- Holds a tissue disc in a cryostat's microtome and cools it to -40 °C with refrigerant that boils inside. Datum: axis and rear face.
- Discs: 30 mm across, stem 7.95 mm in diameter and 13 mm long, clamped by an M5 thumb screw from the upper right.
- Rear: a brass lid, 39.9 x 3 mm, brazed in flush, closes the refrigerant space.
- Two 8 mm copper tubes are brazed in from the left, 9 mm ahead of the rear face: one level with the axis, one 11.5 mm lower.
- A temperature probe, 3.9 mm thick, also enters from the left and should sit close to the disc.
- Refrigerant: 25 bar working limit; must survive 75 bar.
- Cutting load: up to 50 N along the stroke.
- Room: 32 mm radius, above the blade holder.
- Meltwater, 70% ethanol.
- 400 a year.

Copper carries the cold to the disc and brazes well to the tubes. Even 10 W through the 16 mm between refrigerant and disc costs only 10 x 0.016 / (390 x 0.0007) = 0.6 K. The body is turned, 48 mm across and 30 mm long. Nickel plating follows the brazing and protects it from meltwater and ethanol.

The refrigerant space is 32 mm wide and 11 mm deep under the lid's recess. At 75 bar its 8 mm wall sees 7.5 x (24² + 16²) / (24² - 16²) = 19.5 MPa at the inside. The stem's bore ends 2.5 mm short of it; as a clamped disc that floor reaches 0.75 x 7.5 x 4² / 2.5² = 14 MPa. Both suit copper softened by brazing.

The bore is 8 x 13.5 mm, so the disc seats on the face. The 7.95 mm stem has 0.05 mm of play, less the plating; a full 8.00 mm stem has none, which must be tested. The probe's hole lies 7 mm behind the face. A 10 mm spot face gives the off-centre lower tube a flat start, but thins the wall to 2.5 mm there, so 75 bar is to be tested.

CAD program (CadQuery, mm):

```python
"""Specimen head. Refrigerant boils in the room behind the disc's bore.

The origin is on the axis at the rear face; X points right, Y down and Z to the rear.
"""

import cadquery as cq

STEM = 8
HEAD = 48
HEAD_LENGTH = 30
HEAD_Y = -27
TUBES = (0, -11.5)
TUBE_Y = -36
PROBE = (-50, 0)
HEAD_ROOM, SPOT_FACE, SPOT_X = 32, 10, -17.3
CLAMP = cq.Plane(origin=(0, 0, -51 - HEAD_Y), xDir=(0, 0, 1), normal=(1, -1, 0))

top = cq.Workplane("XY")
bottom = cq.Workplane("XY", origin=(0, 0, -HEAD_LENGTH))
side = cq.Workplane("YZ", origin=(-HEAD / 2, 0, 0))

head = (
    cq.Workplane("XY")
    .circle(HEAD / 2)
    .extrude(-HEAD_LENGTH)
    .faces("|Z")
    .edges()
    .chamfer(1)
    .copyWorkplane(top)
    .circle(40 / 2)
    .cutBlind(-3)
    .copyWorkplane(top)
    .circle(HEAD_ROOM / 2)
    .cutBlind(-14)
    .copyWorkplane(bottom)
    .circle(STEM / 2)
    .cutBlind(13.5)
    .copyWorkplane(side)
    .pushPoints([(-z, TUBE_Y - HEAD_Y) for z in TUBES])
    .circle(8.1 / 2)
    .cutBlind(HEAD / 2 - 5)
    .copyWorkplane(side)
    .pushPoints([(-TUBES[1], TUBE_Y - HEAD_Y)])
    .circle(SPOT_FACE / 2)
    .cutBlind(HEAD / 2 + SPOT_X)
    .copyWorkplane(side)
    .pushPoints([(-PROBE[1], PROBE[0] - HEAD_Y)])
    .circle(4 / 2)
    .cutBlind(HEAD / 2 - 10)  # for the sensor
    .copyWorkplane(cq.Workplane(CLAMP))
    .circle(5 / 2)
    .cutBlind(HEAD / 2)
)

result = head
```
